Beside a robot's wrist, two cameras look forward over the hand, and this piece carries them from the rear of a flat lug with M4 threads at x = 41, y = ±8 mm, with x to the right and y up from the wrist's yaw axis. In the lug's rear plane lie the backs of a 75 g camera (54 × 40 mm, centre 82, -35, M3 threads 44 mm apart across) and a 16 g thermal camera (12 × 36 mm, centre 144, -43, M2.5 threads 20 mm apart in height); a 35 g driver box hangs behind the first on the same screws. The forearm's side, 33 mm right of the axis, sweeps past as the wrist folds, a careless hand may push the far camera down with 50 N, and one is needed a year.

All mounting faces lie in one plane, so a flat plate does the job and a laser cuts it in one go. Its left edge is at x = 35, 2 mm clear of the forearm.

A 12 mm leg drops from the lug to a bar 16 mm high, which takes the first camera in front and the driver behind. From there a strip runs down, across below that camera and up again to a post 8 mm wide for the thermal camera.

The strip's level part is only 5 mm high and is the weak point. A push of 50 N, 74 mm away, bends it with 50 × 74 / (8 × 5² / 6) = 111 MPa. In 8 mm thick 7075-T6 it springs back, with a good margin to yield.

The holes are drilled after cutting: 4.5, 3.4 and 2.9 mm. The outline's corners are rounded to 2 mm.

The model, in build123d:

```python
"""Sensor bracket."""

from functools import cache
from build123d import *

CLEAR = {2.5: 2.9, 3: 3.4, 4: 4.5, 5: 5.5, 6: 6.6, 8: 9, 10: 11}  # clearance holes, ISO 273
FORK_LUG = 47
BRACKET_SCREW_X = 41
BRACKET_SCREW_PITCH = 16
HEAD_CAMERA_AT = (82, -35)
CAMERA_PITCH = 44
THERMAL_AT = (144, -43)
THERMAL_PITCH = 20
BRACKET_T, BRACKET_W, BRACKET_Z = 8, 5, -76
DOWN = (Align.CENTER, Align.CENTER, Align.MAX)


def grid(across, along, z=0):
    return [Pos(i * across / 2, j * along / 2, z) for i in ((-1, 1) if across else (0,)) for j in ((-1, 1) if along else (0,))]


def drilled(spots, d, depth):
    with Locations(list(spots)):
        Cylinder(d / 2, depth, align=DOWN, mode=Mode.SUBTRACT)


@cache
def make_sensor_bracket():
    """Flat; x to the right and y up from the yaw axis."""
    left, top, (cx, cz), (tx, tz) = 2 * BRACKET_SCREW_X - FORK_LUG, BRACKET_SCREW_PITCH / 2 + 6, HEAD_CAMERA_AT, THERMAL_AT
    with BuildPart() as bracket:
        with BuildSketch() as flat:
            Polygon((left, top), (left, cz - 8), (cx - 22, cz - 8), (cx - 22, BRACKET_Z - BRACKET_W / 2), (tx - 8, BRACKET_Z - BRACKET_W / 2), (tx + 4, BRACKET_Z + 14), (tx + 4, tz + 15),
                    (tx - 4, tz + 15), (tx - 4, tz - 16), (tx - 11, BRACKET_Z + BRACKET_W / 2), (cx - 12, BRACKET_Z + BRACKET_W / 2), (cx - 12, cz - 8), (cx + 27, cz - 8),
                    (cx + 27, cz + 8), (FORK_LUG, cz + 8), (FORK_LUG, top), align=None)
            fillet(flat.vertices(), 2)
        extrude(amount=BRACKET_T, dir=(0, 0, 1))
        drilled([Pos(*THERMAL_AT) * p for p in grid(0, THERMAL_PITCH, BRACKET_T)], CLEAR[2.5], BRACKET_T)
        drilled([Pos(*HEAD_CAMERA_AT) * p for p in grid(CAMERA_PITCH, 0, BRACKET_T)], CLEAR[3], BRACKET_T)
        drilled([Pos(BRACKET_SCREW_X, 0) * p for p in grid(0, BRACKET_SCREW_PITCH, BRACKET_T)], CLEAR[4], BRACKET_T)
    return bracket.part


result = make_sensor_bracket()
```
